A robotic mower looks ahead through a small housing that stands up through its top cover. Design that housing; 50,000 are needed a year.

Datum: the top face of the camera's bracket, midway between two screws.
- The screws are thread-forming, 3.5 mm, and stand 38 mm to each side. They pass up through the bracket and the housing into bosses on the cover, whose faces are 2.5 mm above the datum. The housing goes in from below, and the cover's opening will follow its shape.
- The camera body, 20 × 20 mm, starts 8.7 mm ahead of the screws, on an upright 40 mm high. Its lens is 12 mm across, centred 31 mm up, and ends 26.2 mm ahead.
- The lens sees 140° across, through a bought glass of 28 × 16 × 0.7 mm that is glued in from the front.
- A deck begins 32 mm behind the screws.
- Sun, rain and brushing twigs.

The housing has to hold a glass close to a wide-angle lens and shed weather for years. ASA stands sunlight, and moulding forms hood, ears and window in one piece.

- **Walls:** 2 mm, and up to 2.8 mm near the top of the back, all leaning inward as they rise so that the hood draws off its core. The front leans least, 2 mm in 50, which keeps the window nearly upright.
- **Window:** an opening of 24 × 13 mm just ahead of the lens. The lens ends 1.9 mm behind the glass. At 70° to each side, a ray from the lens's very edge meets the glass 6 + 1.9 × tan 70° = 11.2 mm from the lens axis, and there are 12. Bent by the glass, it passes the bezel's rim about 14.2 mm out, which is just where the rim stands; only the lens's own glass, narrower than its barrel, leaves room there. A slide in the mould forms it.
- **Glass seat:** 28.4 × 16.4 mm, so the glass has 0.2 mm a side. The ledge behind it is 1.5 to 2 mm wide for the glue. A raised bezel stands 0.9 mm proud of the glass and takes the scrapes.
- **Ears:** 2.5 mm thick, filling the gap between bracket and bosses, with 4 mm holes. The screws that hold the bracket hold the housing too.

The model, in build123d:

```python
"""Camera pod. x runs to the tail; the brief's datum lies at x = -120, y = 0, z = 204."""

from build123d import *

WALL = 2.5
DRAFT = 1
BOTH = (-1, 1)
CUT = Mode.SUBTRACT
SMALL, MEDIUM, LARGE = 2.9, 3.5, 4.2  # thread-forming screws
CLEAR = {SMALL: 3.3, MEDIUM: 4, LARGE: 4.7, 3: 3.4, 4: 4.5, 5: 5.5}


def paired(*points):
    """Each point on the left and on the right."""
    return [(x, side * y, *rest) for x, y, *rest in points for side in BOTH]


POD_Z, POD_TILT, POD_ROUND, POD_WALL = 204, 11, 3.5, 2
POD_ROWS = [(POD_Z, -150, -93, 29), (254, -148, -122, 22)]  # z, front, back, half width
WINDOW_BEZEL = 2.2
POD_SCREWS = paired((-120, 38))
LENS_Z = 235
WINDOW_W = 28
WINDOW_H = 16
GLASS_X = -148.1


def outline(points):
    """A flat face through (u, v) or (u, v, corner radius)."""
    face = Face(Wire.make_polygon([p[:2] for p in points]))
    for u, v, radius in (p for p in points if len(p) > 2):
        face = face.fillet_2d(radius, [face.vertices().sort_by_distance((u, v, 0))[0]])
    return face if face.normal_at().Z > 0 else -face


def drafted(face, z0, z1, draft=DRAFT):
    """A flat outline at z0, drawn to z1 and narrowing as it goes."""
    return Solid.extrude_taper(Pos(0, 0, z0) * (face if z1 > z0 else -face), (0, 0, z1 - z0), draft)


def pad(x0, x1, y0, y1, r, z=0):
    return Pos(0, 0, z) * outline([(x0, y0, r), (x1, y0, r), (x1, y1, r), (x0, y1, r)])


def oblong(long, wide, r, z=0):
    return pad(-long / 2, long / 2, -wide / 2, wide / 2, r, z)


def lofted(faces):
    return Solid.make_loft([f.outer_wire() for f in faces], ruled=True)


def pod_skin(depth=0.0):
    (z0, front0, back0, half0), (z1, front1, back1, half1) = POD_ROWS
    foot = pad(front0 + depth, back0 - 1.15 * depth, depth - half0, half0 - depth, 8 - depth, z0)
    top = Pos(front1, 0, z1 - depth) * Rot(0, -POD_TILT, 0) * pad(depth, back1 - front1 - depth, depth - half1, half1 - depth, 7 - depth)
    pod = lofted([foot, top])
    return pod.fillet(POD_ROUND - depth, pod.faces().sort_by(Axis.Z)[-1].edges())


with BuildPart() as pod:
    add(pod_skin())
    with BuildSketch(Plane.XY.offset(POD_Z)):  # ears
        with Locations((POD_SCREWS[0][0], 0)):
            SlotCenterToCenter(2 * POD_SCREWS[1][1], 13, rotation=90)
        with Locations(*POD_SCREWS):
            Circle(CLEAR[MEDIUM] / 2, mode=CUT)
    extrude(amount=WALL)
    add(Plane.YZ * Pos(0, LENS_Z) * drafted(oblong(WINDOW_W + 2 * WINDOW_BEZEL, WINDOW_H + 2 * WINDOW_BEZEL, 4), GLASS_X, GLASS_X - 1.6, 10))
    add(pod_skin(POD_WALL), mode=CUT)
    with BuildSketch(Plane.YZ.offset(GLASS_X)):  # the seat of the glass
        with Locations((0, LENS_Z)):
            RectangleRounded(WINDOW_W + 0.4, WINDOW_H + 0.4, 2.2)
    extrude(amount=-3, mode=CUT)
    with BuildSketch(Plane.YZ.offset(GLASS_X)):
        with Locations((0, LENS_Z)):
            RectangleRounded(WINDOW_W - 4, WINDOW_H - 3, 2)
    extrude(amount=4, mode=CUT)

result = pod.part
```
